- Job: shuts the gear case of a robot cleaner's brush drive and steadies two shafts.
- Datum: the roller's axis, y up, z outward from the motor's face.
- The case ends in a flat rim at z = 15.5. Its outline is wrapped round circles of radius 14.8 at y = 0, 18.9 at y = 19.2 and 15.5 at y = 38.4. It has pilot holes for 2.2 mm screws at (0, 49) and (±12.6, 34.5).
- A 2 mm steel pin at y = 19.2 ends at z = 16.2. The gear on it ends at z = 13.8 and must not climb. In a jam the pin pushes sideways with about 10 N.
- The output gear has a shoulder at z = 15.25 and a 3.8 mm stub up to z = 18.05. The stub runs in a bronze bush, 7 × 4 × 3 mm, and pushes with about 6 N.
- At the roller's axis there is room up to z = 21.
- Hair and dust outside, grease inside.
- 60,000 needed a year.

Both shafts need a second support, and the grease must stay in. A 2 mm PC-ABS plate with the case's outline, screwed and bonded to the rim, does both. It is moulded with a flat parting.

The pin's end sits in a blind 2.05 mm hole, which leaves 1.1 mm of plate over it. Round the hole a 5 mm boss reaches in to z = 14.05, so the gear on the pin can rise only 0.25 mm.

The stub's bush slips into a 7.1 mm seat with a lead-in, flush with the plate's inner face, where the gear's shoulder runs against it. The bush is longer than the plate is thick, so a 10.6 mm boss stands out round it to z = 20.3. The boss is closed by 1.8 mm of plastic, and hair can't reach the stub through it.

A press fit is too tight for this plastic. 0.06 mm on 7 mm stretches the seat by 0.9%, and PC-ABS that meets oil and grease should stay under about 0.5%, or the boss cracks in time. So the bush has 0.1 mm of play in its seat. The closed boss and the gear's shoulder, 0.25 mm away, keep the bush in. It would drop out of the cover as that is turned over, so it goes on the stub first and the cover over both.

Three 2.5 mm holes clear the screws. All three sit at y = 34.5 or higher, so they don't hold the lower 49 mm of the plate to the rim. With screws alone, each newton with which the gear's shoulder pushes on the bush lifts the plate there by about 0.3 mm: 34.5³ / (3 × 2300 MPa × 22 mm⁴). Grease then gets out and hair gets in. So the cover is also bonded to the case, with a bead of silicone-free MS polymer adhesive all round the clean rim before the screws go in, and its lower end is clamped down until the bead has set. Round that end alone, 40 mm of bead, 1 mm wide, holds about 20 N at a cautious 0.5 MPa. To open the case the bead must be cut, so a worn drive is replaced whole. Silicone won't do: its vapour leaves an insulating film on the commutator of the motor, which is screwed to this case.

The model, in CadQuery:

```python
"""Drive cover."""

from math import asin, cos, pi, sin
import cadquery as cq

THIN = 2
PLAY = 0.25  # running clearance between mouldings
SLIP = 0.1  # play of a slip fit
SMALL_CLEAR_D = 2.5
FINE = 0.6
COARSE = 0.8
DRIVE_ROOM_Z = (2, 15.5)
ROLLER_TEETH = (12, 52, 20, 28)  # motor pinion and wheel in the fine module, pinion and output gear in the coarse one
DRIVE_PIN_Y = COARSE * (ROLLER_TEETH[2] + ROLLER_TEETH[3]) / 2
DRIVE_MOTOR_Y = DRIVE_PIN_Y + FINE * (ROLLER_TEETH[0] + ROLLER_TEETH[1]) / 2
DRIVE_ENDS = [(0, 0, 14.8), (0, DRIVE_PIN_Y, 18.9), (0, DRIVE_MOTOR_Y, 15.5)]
DRIVE_LAYERS = ((10, 13.8), (2.6, 8.4))
STUB_BUSH = (7, 4, 3)
DRIVE_SCREWS = [(0, 49), (12.6, 34.5), (-12.6, 34.5)]


def on(circle, angle):
    """The point of a circle (x, y, r) at an angle."""
    x, y, r = circle
    return x + r * cos(angle), y + r * sin(angle)


def hull(plane, low, mid, high):
    """Three circles (x, y, r) up the y axis, joined by their outer tangents."""
    a = asin((low[2] - mid[2]) / (mid[1] - low[1]))
    b = asin((mid[2] - high[2]) / (high[1] - mid[1]))
    return (
        plane.moveTo(*on(low, a))
        .lineTo(*on(mid, a))
        .threePointArc(on(mid, 0), on(mid, b))
        .lineTo(*on(high, b))
        .threePointArc(on(high, pi / 2), on(high, pi - b))
        .lineTo(*on(mid, pi - b))
        .threePointArc(on(mid, pi), on(mid, pi - a))
        .lineTo(*on(low, pi - a))
        .threePointArc(on(low, -pi / 2), on(low, a))
        .close()
    )


def level(z, y=0):
    return cq.Workplane("XY", origin=(0, y, z))


z1 = DRIVE_ROOM_Z[1]
pin_end = DRIVE_LAYERS[0][1] + PLAY

cover = hull(level(z1), *DRIVE_ENDS).extrude(THIN)  # bonded to the case all round its rim

# pin boss and its blind hole
cover = cover.union(level(pin_end, DRIVE_PIN_Y).circle(5 / 2).extrude(z1 + 1 - pin_end))
cover = cover.cut(level(z1 - 3, DRIVE_PIN_Y).circle(2.05 / 2).extrude(3.9))

# bush boss, with a slip-fit bore and its lead-in
cover = cover.union(level(z1 + 1).circle((STUB_BUSH[0] + 3.6) / 2).extrude(STUB_BUSH[2] + 0.8))
cover = cover.cut(level(z1).circle((STUB_BUSH[0] + SLIP) / 2).extrude(STUB_BUSH[2]))
cover = cover.cut(level(z1).circle((STUB_BUSH[0] + 0.6) / 2).extrude(1.2, taper=16))

# screw holes
cover = cover.cut(level(z1 - 1).pushPoints(DRIVE_SCREWS).circle(SMALL_CLEAR_D / 2).extrude(4))

result = cover
```
